What joins a drone's retracting leg to its pivot and to the link that moves it? That is this part. 1000 a year.

Origin at the pivot, z up along the leg, y along the pivot, -x inboard. The leg is a thin tube 25 mm outside. It comes up from below and ends at z = 0, where two grooves in its end key it on a 6 mm ground shaft along y. The leg must come out for repair with one hex key. Plastic bushes on the shaft leave 30.4 mm between their ends.

Two link bars, inner faces 50.4 apart and 5 thick, pivot on M3 shoulder screws at x = -9, z = -41. Standing loaded, each bar pushes with 110 N, toward -x and 25° down toward -z. The skid is 339 mm below the pivot and carries 46.5 N, with the leg leaning 27.5° from plumb.

The clamp must grip a thin tube without crushing it, hold a shaft square to it, and take the link on both sides. It is milled from 6061-T6 aluminium, so that bore, shaft hole and link threads share one solid piece.

The barrel is 30 mm across, which leaves 0.2 mm to each bush, and is bored 25.1 mm. It holds 46 mm of the tube. At its mouth the leg's bending is 46.5 × sin 27.5° × 293 = 6.3 N m. A slit 2 mm wide and 28 mm long lets one M3 screw close the lower end on the tube. The shaft is bonded in a 6.04 mm seat.

Two wings, 8 × 10 mm in section, reach out to 50 mm overall and are tapped for the shoulder screws. The bar's middle is about 16 mm outside the barrel. The push has parts of 99 N across the leg and 47 N along it, so the wing's corner sees 99 × 16 / 107 + 47 × 16 / 133, about 20 MPa. A 0.5 mm bevel at the mouth leads the tube in.

The part in CadQuery (millimetres):

```python
"""Leg clamp."""

import math
import cadquery as cq

LEAD_IN = 0.5
LEG_CLAMP_D, LEG_CLAMP_TOP, LEG_CLAMP_MOUTH, WING_H, WING_W = 30, 7, -46, 10, 8
LINK_ON_LEG = (-9, -41)
PINCH_X, PINCH_END, PINCH_EARS, SLIT_W, SLIT_L = -18.5, -22, (-3.5, 5.5), 2, 28
LEG_SEAT = 25.1
SHAFT_SEAT = 6.04
LINK_SPAN = 50
SIDES = (-1, 1)


def clamp_foot():
    """The ring with its two wings for the link and its pinch ears."""
    base = cq.Workplane("XY", origin=(0, 0, LEG_CLAMP_MOUTH))
    wings = (
        base.center(LINK_ON_LEG[0], 0)
        .rect(WING_W, LINK_SPAN)
        .extrude(WING_H)
        .edges("|Z")
        .fillet(1)
    )
    ears = (
        base.center(PINCH_END / 2, sum(PINCH_EARS) / 2)
        .rect(-PINCH_END, PINCH_EARS[1] - PINCH_EARS[0])
        .extrude(WING_H)
        .edges("|Z")
        .fillet(1)
    )
    return (
        base.circle(LEG_CLAMP_D / 2)
        .extrude(WING_H)
        .union(wings)
        .union(ears)
        .edges("|Z")
        .filter(
            lambda e: e.Center().x < 0
            and abs(math.hypot(e.Center().x, e.Center().y) - LEG_CLAMP_D / 2) < 0.01
        )
        .fillet(1.6)
    )


ring = (
    cq.Workplane("XY", origin=(0, 0, LEG_CLAMP_MOUTH))
    .circle(LEG_CLAMP_D / 2)
    .extrude(LEG_CLAMP_TOP - LEG_CLAMP_MOUTH)
)
bore = (
    cq.Workplane("XZ")
    .polyline([
        (0, LEG_CLAMP_MOUTH),
        (LEG_SEAT / 2 + LEAD_IN, LEG_CLAMP_MOUTH),
        (LEG_SEAT / 2, LEG_CLAMP_MOUTH + LEAD_IN),
        (LEG_SEAT / 2, LEG_CLAMP_TOP),
        (0, LEG_CLAMP_TOP),
    ])
    .close()
    .revolve(360, (0, 0), (0, 1))
)
slit = (
    cq.Workplane("YZ", origin=(0, 0, LEG_CLAMP_MOUTH))
    .slot2D(2 * SLIT_L, SLIT_W, 90)
    .extrude(PINCH_END)
)
shaft = cq.Workplane("XZ").circle(SHAFT_SEAT / 2).extrude(LINK_SPAN / 2, both=True)

clamp = clamp_foot().union(ring).cut(bore).cut(slit).cut(shaft)

for side in SIDES:
    link_hole = (
        cq.Workplane("XZ", origin=(LINK_ON_LEG[0], side * LINK_SPAN / 2, LINK_ON_LEG[1]))
        .circle(1.5)
        .extrude(10, both=True)
    )
    clamp = clamp.cut(link_hole)

pinch = cq.Workplane("XZ", origin=(PINCH_X, 0, LINK_ON_LEG[1]))
clamp = clamp.cut(pinch.circle(1.5).extrude(-8)).cut(pinch.circle(1.6).extrude(8))

result = clamp
```
